We need the seal between the two halves of a mower's chassis. It has to hold against a hose (IPX5) through years of sun, frost and grass juice, and survive the cover being opened for service.

It lies in a groove in the lower half, 6 mm wide and 5 mm deep, with 1° draft on its sides and 0.8 mm radii at the bottom. The upper half is flat and comes down hard on the rim, so the groove's depth is the closed height. The groove's inner edge runs through ±96/-492, ±196/-378 and ±196/146 mm, measured from the drive axle's centre, with corner radii of 30, 40 and 30 mm. Eighteen screws outside the groove, up to 128 mm apart, close the joint. Quantity: 8,000 a year.

The joint closes to a fixed 5 mm, so the seal's free height alone sets the squeeze. I make it 6.3 mm: 1.3 / 6.3 is 21%, enough to follow small unevenness between the screws.

Rubber changes shape but hardly volume. The strip is therefore 4 mm wide at its foot, centred in the 6 mm groove with about 0.9 mm free on each side. Its section of about 24 mm² fills roughly four fifths of the groove, so the cover can still reach the rim.

Silicone keeps its spring in frost and sun. The seal is moulded as one closed ring in the shape of the groove, about 1.9 m round. A cut cord would need a joint, which is the likeliest place for a leak, and would have to be bent round the corners by hand. The sides taper 2° so that the ring leaves its mould easily.

The part in OpenSCAD (millimetres):

```openscad
// Main seal.

$fn = 192;

PLAN = [[96, -492, 30], [196, -378, 40], [196, 146, 30]];
SEAL_WAY = 6;
SEAL_SIZE = [4, 6.3];
eps = 0.01;

width = SEAL_SIZE[0];
height = SEAL_SIZE[1];

// A whole outline from its right half.
function both(half) = [
    each half,
    for (i = [len(half) - 1 : -1 : 0]) [-half[i][0], half[i][1], half[i][2]]
];

function xy(corner) = [corner[0], corner[1]];
function unit(v) = v / norm(v);

// The centre of the arc, radius r, that rounds corner p between a and b.
function arc_centre(a, p, b, r) =
    let (come = unit(p - a), go = unit(b - p))
    p + unit(go - come) * r / (norm(come + go) / 2);

// A convex outline drawn from z0 to z1; it narrows on its way by the draft.
module block(corners, z0, z1, draft = 0, grow = 0) {
    n = len(corners);
    hull()
        for (i = [0 : n - 1]) {
            r = corners[i][2];
            centre = arc_centre(xy(corners[(i + n - 1) % n]), xy(corners[i]),
                                xy(corners[(i + 1) % n]), r);
            translate([centre[0], centre[1], z0])
                cylinder(h = z1 - z0, r1 = r + grow, r2 = r + grow - (z1 - z0) * tan(draft));
        }
}

// A wall that follows an outline, between two growths of it.
module hoop(corners, z0, z1, inner, outer, draft = 0.6) {
    difference() {
        block(corners, z0, z1, draft, outer);
        block(corners, z0 - eps, z1 + eps, -draft, inner - eps * tan(draft));
    }
}

hoop(both(PLAN), 0, height, (SEAL_WAY - width) / 2, (SEAL_WAY + width) / 2, 2);
```
